- Holds the upper clamp of the leads that rise through the waist of a palletizing robot. Below the clamp they twist by up to 160° either way; above it they must stay still.
- Datum: the waist axis and the top of the turntable, a flat iron face that can be tapped.
- Clamp: a block 32 mm high and 140 mm wide. Its bore lies on the waist axis, 214 mm above the turntable. Its flat back is 56 mm from the axis, and two M6 screws pass through it, level and 120 mm apart.
- Load: allow 200 N sideways at the clamp, from the leads' weight and twist.
- Indoors, in cardboard dust.
- 300 a year.

The clamp needs a stiff upright face 56 mm from the axis and a foot on the turntable. One strip does both: S235, laser-cut, bent once and powder-coated.

The sheet is 6 mm thick. At the bend, 200 N × 208 mm = 42 N m acts on 140 × 6² / 6 = 840 mm³, which makes 50 MPa. The same thickness gives the clamp's M6 screws six full turns of thread, so no nuts have to be held behind the upright.

The strip is 140 mm wide, like the clamp, and ends level with the clamp's top. The foot is 50 mm long and points away from the leads, so its two M8 screws, 90 mm apart, can be reached from above with the clamp in place. The bend has an inner radius of 6 mm, equal to the thickness.

The model, in build123d:

```python
"""Cable bracket, modelled upside down: z points down to the turntable, and x away from the waist axis. The origin is 62 from that axis and 6 above the turntable, on the foot's upper face."""

import math
from typing import NamedTuple
from build123d import *

STOCK = 3  # on cast faces that are machined
LEAD_IN = 1
PITCH = {3: 0.5, 4: 0.7, 5: 0.8, 6: 1, 8: 1.25, 10: 1.5, 12: 1.75, 16: 2, 20: 2.5, 24: 3}
TAP_DRILL = {3: 2.5, 4: 3.3, 5: 4.2, 6: 5, 8: 6.8, 10: 8.5, 12: 10.2, 16: 14, 20: 17.5, 24: 21}
CLEARANCE = {3: 3.4, 4: 4.5, 5: 5.5, 6: 6.6, 8: 9, 10: 11, 12: 13.5, 16: 17.5, 20: 22}
TABLE_Z = 197


def top(z, x=0, y=0):
    return Plane((x, y, z), x_dir=(1, 0, 0), z_dir=(0, 0, 1))


def right(y, x=0, z=0):
    return Plane((x, y, z), x_dir=(1, 0, 0), z_dir=(0, -1, 0))


def back(x, y=0, z=0):
    return Plane((x, y, z), x_dir=(0, 1, 0), z_dir=(-1, 0, 0))


def polar(r, angle):
    return r * math.cos(math.radians(angle)), r * math.sin(math.radians(angle))


def ring(d, count, first=0):
    return [polar(d / 2, first + 360 * k / count) for k in range(count)]


def corners(w, h):
    return [(w / 2, h / 2), (-w / 2, h / 2), (-w / 2, -h / 2), (w / 2, -h / 2)]


Y = Vector(0, 1, 0)
Z = Vector(0, 0, 1)


class Holes(NamedTuple):
    """Like holes in one face, whose normal points out of the metal."""

    face: Plane
    points: list
    d: float
    depth: float
    thread: int = 0
    thread_depth: float = 0
    sink_d: float = 0
    sink_depth: float = 0
    through: bool = True
    reamed: bool = False
    cone_d: float = 0

    @property
    def pilot(self):
        return self.d - 0.5 if self.reamed else self.d

    @property
    def pitch(self):
        return PITCH[self.thread] if self.d == TAP_DRILL[self.thread] else self.thread - self.d


class Seat(NamedTuple):
    """Bores (d, depth) on one axis. A depth of 0 faces the cast stock off."""

    face: Plane
    steps: list
    through: bool = False


class Flat(NamedTuple):
    """The floor of a milled pocket, or a milled face, with all that stands on it up to height."""

    face: Plane
    length: float
    width: float
    height: float = STOCK + 1
    corner: float = 10


def tapped(face, points, m, depth, through=False):
    return Holes(face, points, TAP_DRILL[m], depth if through else depth + 3 * PITCH[m], m, depth, through=through)


def polygon(points):
    """A face from corners (u, v), or (u, v, radius) where they are rounded."""
    edges, ends = [], []
    for before, corner, after in zip([points[-1], *points], points, [*points[1:], points[0]]):
        here = Vector(corner[:2])
        a, b = (Vector(before[:2]) - here).normalized(), (Vector(after[:2]) - here).normalized()
        radius, half = corner[2] if len(corner) > 2 else 0, math.radians(a.get_angle(b)) / 2
        reach = radius / math.tan(half)
        ends.append((here + a * reach, here + (a + b).normalized() * (radius / math.sin(half) - radius) if radius else None, here + b * reach))
    for (start, middle, end), following in zip(ends, [*ends[1:], ends[0]]):
        if middle is not None:
            edges.append(Edge.make_three_point_arc(start, middle, end))
        if (following[0] - end).length > 1e-6:
            edges.append(Edge.make_line(end, following[0]))
    face = Face(Wire(edges))
    return face if face.normal_at().Z > 0 else -face


def oblong(w, h, r=0, at=(0, 0)):
    return polygon([(at[0] + u, at[1] + v, r) for u, v in corners(w, h)])


def disc(d, at=(0, 0)):
    return Face(Wire.make_circle(d / 2, top(0, *at)))


def turned(profile, face=Plane.XY, mode=Mode.ADD):
    """Revolves a profile (r, z) about a face's normal."""
    with BuildSketch(Plane(face.origin, x_dir=face.x_dir, z_dir=-face.y_dir)) as half:
        add(polygon(profile))
    return revolve(half.sketch, Axis(face.origin, face.z_dir), mode=mode)


def prism(outline, face, amount, mode=Mode.ADD, both=False):
    """Extrudes one outline, or several, from a face."""
    with BuildSketch(face) as sketch:
        add(outline)
    return extrude(sketch.sketch, amount, dir=face.z_dir, both=both, mode=mode)


def cutter(profile):
    return Solid.revolve(Plane.XZ * polygon(profile), 360, Axis.Z)


def machine(features):
    """Cuts seats, flats and holes out of the part that is being built."""
    for feature in features:
        if isinstance(feature, Flat):
            prism(oblong(feature.length, feature.width, feature.corner), feature.face, feature.height, Mode.SUBTRACT)
        elif isinstance(feature, Seat):
            profile, level = [(0, STOCK + 1)], STOCK + 1
            for d, depth in feature.steps:
                mouth = min(level, 0)
                if depth + mouth > 2 * LEAD_IN:
                    profile += [(d / 2 + LEAD_IN, z) for z in sorted({level, mouth}, reverse=True)] + [(d / 2, mouth - LEAD_IN)]
                else:
                    profile.append((d / 2, level))
                profile.append((d / 2, level := -depth))
            turned([*profile, (0, level)], feature.face, Mode.SUBTRACT)
        else:
            steps = [(d, depth) for d, depth in ((feature.sink_d, feature.sink_depth), (feature.thread, feature.thread_depth)) if d]
            if not steps or steps[-1][1] < feature.depth:
                steps.append((feature.d, feature.depth))
            profile, level = [(0, 0)], 0
            for d, depth in steps:
                profile += [(d / 2, level), (d / 2, level := -depth)]
            if feature.cone_d:
                profile[1:2] = [(feature.cone_d / 2, 0), (feature.d / 2, (feature.d - feature.cone_d) / 2)]
            if feature.reamed and not feature.through:
                profile.append((feature.pilot / 2, level))
            drill = cutter([*profile, (0, level - (0 if feature.through else 0.3 * feature.pilot))])
            add([feature.face.location * Pos(*point) * drill for point in feature.points], mode=Mode.SUBTRACT)


BUNDLE_D = 100
BUNDLE_PITCH = 120
TURRET_CLAMP_Z = 414
CLAMP_W, CLAMP_WALL = 32, 6
BUNDLE_RISE = BUNDLE_D / 2 + CLAMP_WALL
MAST_T, MAST_FOOT, MAST_BOLTS = 6, 50, [(32, -45), (32, 45)]  # the bracket that carries the upper clamp
MAST_FACE = Plane((0, -BUNDLE_RISE - MAST_T, TABLE_Z + STOCK + MAST_T), x_dir=-Y, z_dir=-Z)


def discs(m, points):
    return [disc(CLEARANCE[m], p) for p in points]


def angle_section(long, short, t):
    """A strip bent square with an inner radius of its thickness; its inner faces lie on the axes, along +u and -v."""
    return polygon([(short, 0), (short, t), (-t, t, 2 * t), (-t, -long), (0, -long), (0, 0, t)])


MAST_CLAMP = back(-MAST_T, 0, MAST_FACE.origin.Z - TURRET_CLAMP_Z)
MAST_W, MAST_H = BUNDLE_PITCH + 20, CLAMP_W / 2 - MAST_CLAMP.origin.Z
CABLE_BRACKET_CUTS = [tapped(MAST_CLAMP, ring(BUNDLE_PITCH, 2), 6, MAST_T, through=True)]

with BuildPart() as bracket:
    prism(angle_section(MAST_H, MAST_FOOT, MAST_T), right(0), MAST_W / 2, both=True)
    prism(discs(8, MAST_BOLTS), top(0), MAST_T, Mode.SUBTRACT)
    machine(CABLE_BRACKET_CUTS)

result = bracket.part
```
